This half carries a drone's folding outer arm; 1,200 a year. Origin: arm axis, level with the pivot; x outward, y toward the pivot, z up.

- Pivot: upright 4.97 mm pin at y 14.5. The arm folds 118.5 degrees toward +y.
- Fixed half: cheeks at z ±12, less 1 mm washer above, 2.2 mm springs below. Stop pad: x 5.5, y -16 to -10. From there to its side at y 19.5 the block's face lies at x 5.3; the corner between them is rounded to 3 mm. Latch pocket: back to x -6.8, y -15 to 1.3, less a boss at z ±4 up to y -10. Pivot pocket: back to x -5.3, from y 2.8.
- Lock pin: upright, 3 mm, latched at x 1, y -7.4. A spring pulls it toward -y; it can give 5.4 mm. It must latch by itself.
- Arm tube: 28 mm, from x 8 outward, with an upright 3.2 mm hole at x 31. Two 12 AWG leads and a signal pair pass.

Thrust: 117 N upward at x 270. Outdoor use.

Thrust bends the hinge by 117 x 270 mm = 31.6 N m. The lower of two hooks and the lower knuckle pull; the upper knuckle and the stop pad push back. At a lever of 16 mm the hook sees about 1,000 N, if the pivot takes half. In a 4.6 x 6 mm shank that is 36 MPa of pull and 217 MPa of bending. I mill the part from 7075-T6 flat bar in four set-ups and hard anodise it against wear.

The hooks stand 10 mm apart, clear of the 8 mm boss. Hollow ramps on their noses lift the lock pin as the arm closes. Their flanks slope by 6 degrees, so the spring draws the arm tight onto the pad.

Two knuckles of 5 mm radius, 8.5 mm apart, reach up to the washer and down to the springs. A 4 mm flange joins them to a slit collar, 31.5 mm outside, with a 39 mm deep seat and a pinch screw. An M3 bolt through collar and tube stops the tube turning. A 17 mm hole passes the leads, and a 2 mm radius eases the collar's root.

CAD program (CadQuery, mm):

```python
"""Moving hinge half."""

import math
import cadquery as cq

PIVOT_Y = 14.5
SHEET = 1.5
M3_CLEAR = 3.2
M25 = 2.5
M25_CLEAR = 2.7
LEAD_IN, EDGE = 0.5, 0.3
TUBE_D = 28
COLLAR_D, SEAT_PLAY = 31.5, 0.1
COLLAR_BLEND = 2                                    # where a hinge's collar meets its block or flange
LUG_L, LUG_W, LUG_H, LUG_BLEND, LUG_CORNER = 8, 10, 7, 3.2, 1.5
PINCH_OUT, PINCH_SEAT, PINCH_BORE = 3.5, 3.5, 5     # screw axis beyond the collar; its seat from the slit
SLIT_W, SLIT_SAW, SLIT_PAST = 1, 32, 1              # the saw's width and diameter; how far it runs into the bore
HINGE_H, HINGE_CORNER = 32, 1
HINGE_SIDE = 16                                 # the latch side, from the tube's axis
FACE = 5.5
FLANGE_T, FLANGE_SIDE = 4, 10.5
HINGE_MOUTH = 47
OUTER_SEAT = 8
OUTER_WAY = 17
BOLT_AT, BOLT_SEAT, BOLT_SPOT, NUT_SPOT = 31, 15.3, 6, 7
CHEEK_GAP = 24
KNUCKLE_R, KNUCKLE_GAP = 5, 8.5
THRUST_WASHER = (5.3, 10, 1)
DISC, DISC_CONE, DISC_SQUEEZE = (5.2, 10, 0.5), 0.25, 0.3      # two nested pairs of disc springs, facing each other, give the pivot its friction
DISC_STACK = 2 * (2 * DISC[2] + DISC_CONE)      # their free height
KNUCKLE_LOW = CHEEK_GAP / 2 - (DISC_STACK - DISC_SQUEEZE)
KNUCKLE_TOP = CHEEK_GAP / 2 - THRUST_WASHER[2]
WEB_Y, WEB_H = 16, CHEEK_GAP - 0.6              # the web that carries the knuckles; it clears the block all through the fold
PIVOT_D = 5
LOCK_D = 3
LOCK_X, LOCK_Y = 1, -8                          # the pin at rest, in the ends of its slots, while the arm is folded
LATCH_RESERVE = 0.6
HOOK_BACK, HOOK_THROAT, HOOK_TIP = -14.3, -9.7, -6
HOOK_TAPER, HOOK_HEEL = 6, 0.8                  # the flank's self-locking slope; the back falls away toward the nose, to swing past the pocket's wall
HOOK_GAP, HOOK_LAND, HOOK_CORNER, HOOK_ROOT = 10, 0.5, 1.7, 2.5
HOOK_BEVEL = 1.5                                # on the beak's outer side, so that the pin bears near the middle of the hook
HOOK_L, RAMP_RISE, RAMP_R = 6.5, 2.5, 30
COLLAR_L = HINGE_MOUTH - FACE - FLANGE_T


def turned(angle, x, y=0):
    c, s = math.cos(math.radians(angle)), math.sin(math.radians(angle))
    return x * c - y * s, x * s + y * c


def collar_body():
    """The outside of a pinch collar."""
    mouth = cq.Workplane("YZ", origin=(HINGE_MOUTH, 0, 0))
    reach = COLLAR_D / 2 + LUG_H
    lug = (
        mouth.circle(COLLAR_D / 2).extrude(-LUG_L)
        .union(mouth.center(reach / 2, 0).rect(reach, LUG_W).extrude(-LUG_L))
        .edges("|X and (not >Y)").fillet(LUG_BLEND)
        .edges("|X and >Y").fillet(LUG_CORNER)
    )
    tube = cq.Workplane("YZ", origin=(HINGE_MOUTH, 0, 0)).circle(COLLAR_D / 2).extrude(-COLLAR_L)
    return tube.union(lug)


def collar_blend():
    """The cove at a collar's root, as far as the outline that it stands on reaches."""
    r, root = COLLAR_D / 2, HINGE_MOUTH - COLLAR_L
    mid = COLLAR_BLEND * (1 - math.sqrt(0.5))
    return (
        cq.Workplane("XY")
        .moveTo(root, r - 1)
        .lineTo(root, r + COLLAR_BLEND)
        .threePointArc((root + mid, r + mid), (root + COLLAR_BLEND, r))
        .lineTo(root + COLLAR_BLEND, r - 1)
        .close()
        .revolve(360, (0, 0, 0), (1, 0, 0))
        .intersect(flange(HINGE_MOUTH))
    )


def slit_end():
    """Where the slitting saw's centre stops: out from the collar's axis, and down from its mouth."""
    return TUBE_D / 2 - SLIT_PAST + SLIT_SAW / 2, COLLAR_L - SLIT_SAW / 2 - SLIT_PAST


def collar_cuts():
    """Its tube seat with lead-in, the sawn slit, and the pinch screw's hole."""
    r = (TUBE_D + SEAT_PLAY) / 2
    out, down = slit_end()
    seat = (
        cq.Workplane("XY")
        .polyline([(HINGE_MOUTH, 0), (OUTER_SEAT, 0), (OUTER_SEAT, r), (HINGE_MOUTH - LEAD_IN, r), (HINGE_MOUTH, r + LEAD_IN)])
        .close()
        .revolve(360, (0, 0, 0), (1, 0, 0))
    )
    slit = (
        cq.Workplane("XY", origin=(HINGE_MOUTH, out, 0))
        .slot2D(2 * down + SLIT_SAW, SLIT_SAW)
        .extrude(SLIT_W / 2, both=True)
    )
    # the pinch screw's axis where it crosses the slit, z toward its head
    axis = (HINGE_MOUTH - LUG_L / 2, COLLAR_D / 2 + PINCH_OUT, 0)
    screw = (
        cq.Workplane("XY", origin=axis).circle(M25 / 2).extrude(-LUG_W)
        .union(cq.Workplane("XY", origin=axis).circle(M25_CLEAR / 2).extrude(LUG_W))
        .union(cq.Workplane("XY", origin=axis).workplane(offset=PINCH_SEAT).circle(PINCH_BORE / 2).extrude(LUG_W))
    )
    return seat.union(slit).union(screw)


def bolt_cuts(seat):
    """A bolt along z through a collar and its tube, with spot faces for head and nut."""
    return (
        cq.Workplane("XY").circle(M3_CLEAR / 2).extrude(seat, both=True)
        .union(cq.Workplane("XY").workplane(offset=seat).circle(BOLT_SPOT / 2).extrude(SHEET))
        .union(cq.Workplane("XY").workplane(offset=-seat).circle(NUT_SPOT / 2).extrude(-SHEET))
    )


def flange(length):
    """The moving half's flange: short of the cheeks, with the knuckles' web between them."""
    web = (
        cq.Workplane("YZ", origin=(FACE, 0, 0))
        .center(WEB_Y / 2, 0)
        .rect(WEB_Y, WEB_H)
        .extrude(length)
    )
    return (
        cq.Workplane("YZ", origin=(FACE, 0, 0))
        .center((FLANGE_SIDE - HINGE_SIDE) / 2, 0)
        .rect(HINGE_SIDE + FLANGE_SIDE, HINGE_H)
        .extrude(length)
        .edges("|X").fillet(HINGE_CORNER)
        .union(web)
    )


def gap(height):
    """The space between the upper and lower knuckles or hooks."""
    return cq.Workplane("XY").box(HINGE_MOUTH, HINGE_MOUTH, height)


def knuckles():
    """The knuckles, running out into their web."""
    reach = math.hypot(FACE, WEB_Y - PIVOT_Y)
    touch = math.degrees(math.atan2(WEB_Y - PIVOT_Y, FACE) + math.acos(KNUCKLE_R / reach))
    x, y = turned(touch, KNUCKLE_R)
    return (
        cq.Workplane("XY")
        .workplane(offset=-KNUCKLE_LOW)
        .moveTo(0, PIVOT_Y - KNUCKLE_R)
        .lineTo(FACE, PIVOT_Y - KNUCKLE_R)
        .lineTo(FACE, WEB_Y)
        .lineTo(x, PIVOT_Y + y)
        .threePointArc((-KNUCKLE_R, PIVOT_Y), (0, PIVOT_Y - KNUCKLE_R))
        .close()
        .extrude(KNUCKLE_LOW + KNUCKLE_TOP)
        .cut(gap(KNUCKLE_GAP))
    )


def hook_flank(y):
    """The x of a hook's flank, which touches the latched pin."""
    taper = math.radians(HOOK_TAPER)
    return LOCK_X - LOCK_D / 2 / math.cos(taper) - (y - LOCK_Y - LATCH_RESERVE) * math.tan(taper)


def hooks():
    """The hooks. Their ramp is hollow, to meet the lock pin at one angle as the arm swings straight.
    The spring draws the pin down its sloping flank until the arm lies tight on the stop pad, which takes up play and wear."""
    root, crest = HOOK_THROAT + HOOK_ROOT + 0.1, (hook_flank(HOOK_TIP) - HOOK_LAND, HOOK_TIP)
    nose = (-HOOK_L, HOOK_TIP - RAMP_RISE)
    body = (
        cq.Workplane("XY")
        .moveTo(*nose)
        .lineTo(-HOOK_L, HOOK_BACK + HOOK_HEEL)
        .lineTo(0, HOOK_BACK)
        .lineTo(FACE + 1, HOOK_BACK)
        .lineTo(FACE + 1, root)
        .lineTo(FACE, root)
        .lineTo(FACE, HOOK_THROAT)
        .lineTo(hook_flank(HOOK_THROAT), HOOK_THROAT)
        .lineTo(hook_flank(HOOK_TIP), HOOK_TIP)
        .lineTo(*crest)
        .radiusArc(nose, RAMP_R)
        .close()
        .extrude(KNUCKLE_TOP, both=True)
    )
    for x, radius in ((hook_flank(HOOK_THROAT), HOOK_CORNER), (FACE, HOOK_ROOT)):
        body = body.edges(cq.selectors.NearestToPointSelector((x, HOOK_THROAT, 0))).fillet(radius)
    return body.cut(gap(HOOK_GAP))


def hook_bevels():
    """What the bevels take off both hooks."""
    return (
        cq.Workplane("YZ", origin=(FACE, 0, 0))
        .polyline([(HOOK_THROAT, KNUCKLE_TOP), (HOOK_TIP, KNUCKLE_TOP - HOOK_BEVEL), (HOOK_TIP, KNUCKLE_TOP)])
        .close()
        .extrude(-(FACE + HOOK_L))
        .mirror("XY", union=True)
    )


half = (
    flange(FLANGE_T)
    .union(collar_body())
    .union(collar_blend())
    .cut(collar_cuts())
    .cut(cq.Workplane("YZ").circle(OUTER_WAY / 2).extrude(HINGE_MOUTH))
    .union(knuckles())
    .union(hooks())
    .cut(hook_bevels())
    .copyWorkplane(cq.Workplane("XY", origin=(0, 0, KNUCKLE_TOP)))
    .pushPoints([(0, PIVOT_Y)])
    .cskHole(PIVOT_D, PIVOT_D + 2 * EDGE, 90)
    .cut(bolt_cuts(BOLT_SEAT).translate((BOLT_AT, 0, 0)))
)

result = half
```
